The nose of a machinery skate needs a front wall that hides two motors, lets their cooling air out and gives a fitter a way in. Measured from the floor, the wall hangs from a steel deck whose underside is at 139 mm and whose front edge is 442 mm wide, with both corners cut back 70 x 70 mm at 45 degrees, and a guard from below reaches up behind it to 80.5 mm; a cover plate of 364 x 46 mm will close the fitter's opening, centred 106 mm high, and a 58 x 52 mm grille will cover an air outlet in each corner face, 107 mm high. It meets only knocks and dust, and 300 are needed a year.

The wall follows a straight front and two 45 degree corners, so one folded strip does it. I use 2 mm DC01, cut by laser, folded and powder-coated, which takes knocks and needs no tool of its own.

It stands 3 mm inside the deck's edge. The lower edge is at 79 mm and overlaps the guard by 1.5 mm.

Lips turn inward under the deck, with three M4 screws at the front and one in each corner face. All go in from below before the guard does. The front lip ends about 35 mm short of each corner bend, so the lips don't collide when the corners are folded. The lips are folded first, while the strip is still flat.

The opening is 320 x 34 mm, which leaves the cover 22 mm of overlap at each end and 6 mm above and below. Each air outlet is a 47 mm hole. Clinch nuts hold the cover and grilles, as 2 mm sheet is too thin for good M4 threads.

The part in CadQuery (millimetres):

```python
"""Skirt."""

import math
import cadquery as cq

CLEAR = {3: 3.4, 4: 4.5, 5: 5.5, 6: 6.6, 8: 9, 10: 11}
CLINCH_HOLE = {3: 4.2, 4: 5.4}
FRAME_TOP = 139
NOSE_Y = -282
NOSE_HALF = 221
SKIRT_LOW = 79
SHEET, BEND_R = 2, 2
SKIRT_INSET, WING_L = 3, 93
SKIRT_Y = NOSE_Y + SKIRT_INSET
SKIRT_HALF = NOSE_HALF - SKIRT_INSET * math.tan(math.radians(22.5))
SKIRT_TOP = FRAME_TOP - SHEET - BEND_R
LIP_W, LIP_HALF, LIP_HOLE, LIP_SCREW_XS = 19, 185, 12, (-160, 0, 160)  # lip under the deck
WING_LIP = (70, 86)
PANEL_Z = 106
PANEL_PITCH = (342, 33)
WINDOW_W, WINDOW_H = 320, 34
GRILLE_AT, GRILLE_Z, GRILLE_PITCH = 47, 107, (46, 40)  # along the corner face, its height, and its screws
FAN_BORE = 47


def corners(length, width):
    return [(a * length / 2, b * width / 2) for a in (-1, 1) for b in (-1, 1)]


def on_wing(side, along, inward=0):
    """A point in plan, measured along a corner face of the skirt from its front bend."""
    return side * (SKIRT_HALF + (along - inward) / math.sqrt(2)), SKIRT_Y + (along + inward) / math.sqrt(2)


SKIRT_SCREWS = [(x, SKIRT_Y + LIP_HOLE) for x in LIP_SCREW_XS] + [on_wing(s, sum(WING_LIP) / 2, LIP_HOLE) for s in (-1, 1)]


def wing_plane(side, along=GRILLE_AT, z=GRILLE_Z):
    """On the outside of one of the skirt's corner faces, with its z pointing out and its y up."""
    return cq.Plane(origin=(*on_wing(side, along), z), xDir=(1, side, 0), normal=(side, -1, 0))


def across_wing(side, along):
    """Square to one of the corner faces, with its x pointing in and its y up from the floor."""
    return cq.Plane(origin=(*on_wing(side, along), 0), xDir=(-side, 1, 0), normal=(1, side, 0))


def lip(plane):
    """Section of the bent lip, with the plane's x pointing in and its y up from the floor."""
    bend = SHEET + BEND_R
    return (
        cq.Workplane(plane)
        .moveTo(LIP_W, FRAME_TOP)
        .lineTo(bend, FRAME_TOP)
        .tangentArcPoint((0, SKIRT_TOP), relative=False)
        .lineTo(0, SKIRT_TOP - 1)
        .lineTo(SHEET, SKIRT_TOP - 1)
        .lineTo(SHEET, SKIRT_TOP)
        .tangentArcPoint((bend, FRAME_TOP - SHEET), relative=False)
        .lineTo(LIP_W, FRAME_TOP - SHEET)
        .close()
    )


# front and corner faces, bent from one sheet
setback = (BEND_R + SHEET) * math.tan(math.radians(22.5))  # from the sharp corner to the start of the bend
flat_half = SKIRT_HALF - setback
skirt = (
    cq.Workplane("XY", origin=(0, 0, SKIRT_LOW))
    .moveTo(*on_wing(-1, WING_L))
    .lineTo(*on_wing(-1, setback))
    .tangentArcPoint((-flat_half, SKIRT_Y), relative=False)
    .lineTo(flat_half, SKIRT_Y)
    .tangentArcPoint(on_wing(1, setback), relative=False)
    .lineTo(*on_wing(1, WING_L))
    .lineTo(*on_wing(1, WING_L, SHEET))
    .lineTo(*on_wing(1, setback, SHEET))
    .tangentArcPoint((flat_half, SKIRT_Y + SHEET), relative=False)
    .lineTo(-flat_half, SKIRT_Y + SHEET)
    .tangentArcPoint(on_wing(-1, setback, SHEET), relative=False)
    .lineTo(*on_wing(-1, WING_L, SHEET))
    .close()
    .extrude(SKIRT_TOP - SKIRT_LOW)
)

# lips
front = cq.Plane(origin=(-LIP_HALF, SKIRT_Y, 0), xDir=(0, 1, 0), normal=(1, 0, 0))
skirt = skirt.union(lip(front).extrude(2 * LIP_HALF))
for s in (-1, 1):
    wing_lip = lip(across_wing(s, sum(WING_LIP) / 2)).extrude((WING_LIP[1] - WING_LIP[0]) / 2, both=True)
    skirt = skirt.union(wing_lip)

# fan bores and grille screws
for s in (-1, 1):
    skirt = (
        skirt.copyWorkplane(cq.Workplane(wing_plane(s)))
        .circle(FAN_BORE / 2)
        .pushPoints(corners(*GRILLE_PITCH))
        .circle(CLINCH_HOLE[4] / 2)
        .cutBlind(-SHEET)
    )

# panel window and its screws
window = (
    cq.Sketch()
    .rect(WINDOW_W, WINDOW_H)
    .vertices()
    .fillet(6)
    .reset()
    .push(corners(*PANEL_PITCH))
    .circle(CLINCH_HOLE[4] / 2)
    .reset()
)
skirt = (
    skirt.copyWorkplane(cq.Workplane("XZ", origin=(0, SKIRT_Y, PANEL_Z)))
    .placeSketch(window)
    .cutBlind(-SHEET)
)

# screws up into the deck
skirt = (
    skirt.copyWorkplane(cq.Workplane("XY", origin=(0, 0, FRAME_TOP)))
    .pushPoints(SKIRT_SCREWS)
    .hole(CLEAR[4], SHEET)
)

result = skirt
```
